Sizes are from the door's hinge-side edge, its front face and its bottom edge.

- Job: close the open back of the folded stile on the hinge side of a 1,914 mm high cabinet door, so that the door resists twisting.
- Twist: a stay holds the open door at its foot only, while someone pushes the handle with 200 N, 558 mm from the hinge axis: 112 N·m.
- Stile, front lap: its rear face lies 16.4 mm deep at 74 from the edge and 18 deep at 62.
- Stile, rear return: 12 wide from the edge, its front face 29.5 deep.
- End caps: their flanges bear on this part's rear face, 29.5 deep. Keep 5 mm clear of both door ends.
- Hinge plates on the frame reach into the door's back, 5 to 31 from the edge, at heights 50–106 and 1,816–1,872. The door lifts 12 mm to come off.
- 1,000 a year, indoors.

An open folded stile twists easily; a closed one of the same sheet is some hundreds of times stiffer. So this part has to touch the stile along both edges and run nearly the whole height.

A Z does that with two bends. Its front flange follows the sloping lap, a short web steps back, and the wide rear flange slips in front of the stile's return, with its rear face at 29.5. Both flanges give flat laps, but only 9 and 8 mm wide, where spot welds in 1.5 mm sheet want about 15; and at the rear lap no electrode gets into the closed box. So short MIG stitches join both from behind: along the front lap's edge, 74 from the door's edge, and along the return's, 12 from it. It is 1,904 long, which leaves the 5 mm at each end. I use 1.5 mm DC01, which folds cleanly to a 2 mm inside radius.

The hinge plates need two windows in the rear flange, open to its outer edge. They run from 36 to 108 and from 1,802 to 1,874: the plate's height, the 12 mm of lift, and 2 mm to spare at both ends. The box is open there, which I accept. A laser cuts windows and outline together.

The model, in build123d:

```python
"""Hinge stile liner. The origin is in the middle of the door's width and height, on its front face; z is up, and the hinge-side edge is x = -298.
HINGE_Z and the windows' heights count from the floor, 76 below the door. The liner is drawn for the right stile, then mirrored to the hinge side."""

import math
from build123d import *

WIDTH, HEIGHT = 600, 1990
HALF = WIDTH / 2
SKIN_R = 2  # inside radius of the folds
POST_W = 36
DOOR_HALF, DOOR_BOTTOM, DOOR_T, STILE_T, CAP_T = 298, 76, 1.2, 1.5, 2
DOOR_D = 31
LINER_BACK = DOOR_D - STILE_T
DOOR_MID, DOOR_L = (DOOR_BOTTOM + HEIGHT) / 2, HEIGHT - DOOR_BOTTOM - 2 * CAP_T
LINER_L = DOOR_L - 2 * (CAP_T + 1)  # the liners end short of the caps' bends, and pass the stay's pull through the caps' flanges
STILE_INNER = 224
BEVEL_FOOT = 237
CROWN_R = 1830
HINGE_Z = (150, 1916)
HINGE_LIFT = 12
HINGE_PLATE_L = 56
HINGE_EYE = 8
HINGE_WINDOW = ((HINGE_EYE - HINGE_PLATE_L) / 2 - HINGE_LIFT - 2, (HINGE_EYE + HINGE_PLATE_L) / 2 + 2)  # in the door's back, with room to lift it off
CUT = Mode.SUBTRACT


def pad(x0, x1, y0, y1, z0, z1, mode=Mode.ADD):
    """A rectangular pad or pocket by its limits."""
    with Locations(((x0 + x1) / 2, (y0 + y1) / 2, (z0 + z1) / 2)):
        Box(abs(x1 - x0), abs(y1 - y0), abs(z1 - z0), mode=mode)


def strip(start, heading, steps, t):
    """Section of sheet t thick, left of a line of flats (lengths) and bends (angle, inside radius)."""
    at, way = Vector(*start), Vector(1, 0).rotate(Axis.Z, heading)
    left = way.rotate(Axis.Z, 90)
    edges = [Edge.make_line(at, at + left * t)]
    for step in steps:
        if isinstance(step, tuple):
            angle, r = step
            centre = at + left * (r + t if angle > 0 else -r)
            for arm in (at - centre, at + left * t - centre):
                edges.append(Edge.make_three_point_arc(*(centre + arm.rotate(Axis.Z, angle * f) for f in (0, 0.5, 1))))
            at, way, left = centre + (at - centre).rotate(Axis.Z, angle), way.rotate(Axis.Z, angle), left.rotate(Axis.Z, angle)
        else:
            edges += [Edge.make_line(p, p + way * step) for p in (at, at + left * t)]
            at += way * step
    section = Face(Wire([*edges, Edge.make_line(at, at + left * t)]))
    return section if section.normal_at().Z > 0 else -section


def folded(corners, t, radius=None):
    """Section of sheet t thick, left of the line through the corners; the inside radius is t, the one given, or a corner's third number."""
    legs = [Vector(*b[:2]) - Vector(*a[:2]) for a, b in zip(corners, corners[1:])]
    steps, used = [], 0
    for corner, a, b in zip(corners[1:], legs, legs[1:]):
        turn, r = math.atan2(a.cross(b).Z, a.dot(b)), (*corner, radius or t)[2]
        setback = (r + t if turn > 0 else r) * math.tan(abs(turn) / 2)
        steps += [a.length - used - setback, (math.degrees(turn), r)]
        used = setback
    return strip(corners[0], math.degrees(math.atan2(legs[0].Y, legs[0].X)), [*steps, legs[-1].length - used], t)


def crown(x, behind=0):
    """The point of the door's crown at x, so far behind its face."""
    angle = math.asin(x / CROWN_R)
    return (CROWN_R - behind) * math.sin(angle), CROWN_R - (CROWN_R - behind) * math.cos(angle)


def stile_liner(windows):
    """A Z that closes the right stile into a box; a window is (inner edge, bottom, top)"""
    web, back = crown(BEVEL_FOOT - 1, DOOR_T + STILE_T), LINER_BACK - STILE_T
    extrude(folded([crown(STILE_INNER, DOOR_T + STILE_T), web, (web[0], back), (DOOR_HALF - 4, back)], STILE_T, SKIN_R), LINER_L / 2, both=True)
    for x, bottom, top in windows:
        pad(x, DOOR_HALF, back, DOOR_D, bottom - DOOR_MID, top - DOOR_MID, CUT)


with BuildPart() as liner:
    stile_liner([(HALF - POST_W, z + HINGE_WINDOW[0], z + HINGE_WINDOW[1]) for z in HINGE_Z])
    mirror(about=Plane.YZ, mode=Mode.REPLACE)

result = liner.part
```
